A compression spring that balances a robot's lower arm works inside this sleeve. Measured from its upper end, a steel end piece with a 48.9 mm spigot, 8 mm long, is to be fixed permanently there. The spring's guide, with an M50 × 1 external thread, enters from below; its flange stops at 362 mm and its threaded length reaches 10 mm inward, and it must come out for service. Between them move a 46.5 mm spring and a 47.4 mm piston, in grease. The sleeve passes on the spring's force, up to 1.4 kN, as tension. It swings in the open beside the arm, among spatter. Each robot has two, so 2,400 are made a year.

Tension is small, so the piston's path and the end joints set the sizes. I use precision tube in weldable S235, 52 mm outside and 48 mm inside. The bore gives the piston 0.3 mm clearance all round as drawn, without boring the full length.

At the top, the bore opens to 49 mm for 9 mm. The end piece's spigot slides in and centres itself, then is welded round the outside. The seat is 1 mm deeper than the spigot, so the end piece stops on the tube's face.

At the bottom, 12 mm are threaded M50 × 1 for the guide. The fine pitch suits a 2 mm wall. About 1 mm remains outside the thread, and 1.4 kN over π × 51 × 1 = 160 mm² is only 9 MPa.

The sleeve is painted after welding, since weld heat would burn the paint.

The model, in build123d:

```python
"""Spring sleeve. z runs down it, from the upper end at z = 66 to the lower end at z = 428."""

from functools import cache
from build123d import *

LEAD_IN = 0.5
SLEEVE_D = 52
SLEEVE_BORE = 48
SLEEVE_SEAT = 49
SLEEVE = (66, 428)
HEAD_SPIGOT = 8
SPRING_SEATS = (92, 418)
GUIDE_THREAD = (50, 1)


def polygon(points, plane=Plane.XY, corner=0):
    with BuildSketch(plane) as outline:
        with BuildLine():
            Polyline(*points, close=True)
        make_face()
        if corner:
            fillet(outline.vertices(), corner)
    return outline.sketch


def revolved(points, mode=Mode.ADD):
    revolve(polygon(points, Plane.XZ), Axis.Z, mode=mode)


def turned(outside, inside=(), edge=LEAD_IN):
    """A body of steps (diameter, from, to) about z, with its outer corners chamfered."""
    inside = inside or [(0, outside[0][1], outside[-1][2])]
    points = [Vector(d / 2, z) for d, *span in outside for z in span] + [Vector(d / 2, z) for d, *span in inside for z in span][::-1]
    profile = []
    for a, b, c in zip(points[-1:] + points, points, points[1:] + points[:1]):
        if b.X > 0 and (b - a).cross(c - b).Z > 0 and min((b - a).length, (c - b).length) > 1.9 * edge:
            profile += [b + (a - b).normalized() * edge, b + (c - b).normalized() * edge]
        else:
            profile.append(b)
    revolved([p for k, p in enumerate(profile) if p != profile[k - 1]])


@cache
def make_spring_sleeve():
    top, bottom = SLEEVE
    with BuildPart() as sleeve:
        steps = top + HEAD_SPIGOT + 1, SPRING_SEATS[1] - 2
        turned([(SLEEVE_D, top, bottom)], [(SLEEVE_SEAT, top, steps[0]), (SLEEVE_BORE, *steps), (GUIDE_THREAD[0], steps[1], bottom)], 0.3)
    return sleeve.part


result = make_spring_sleeve()
```
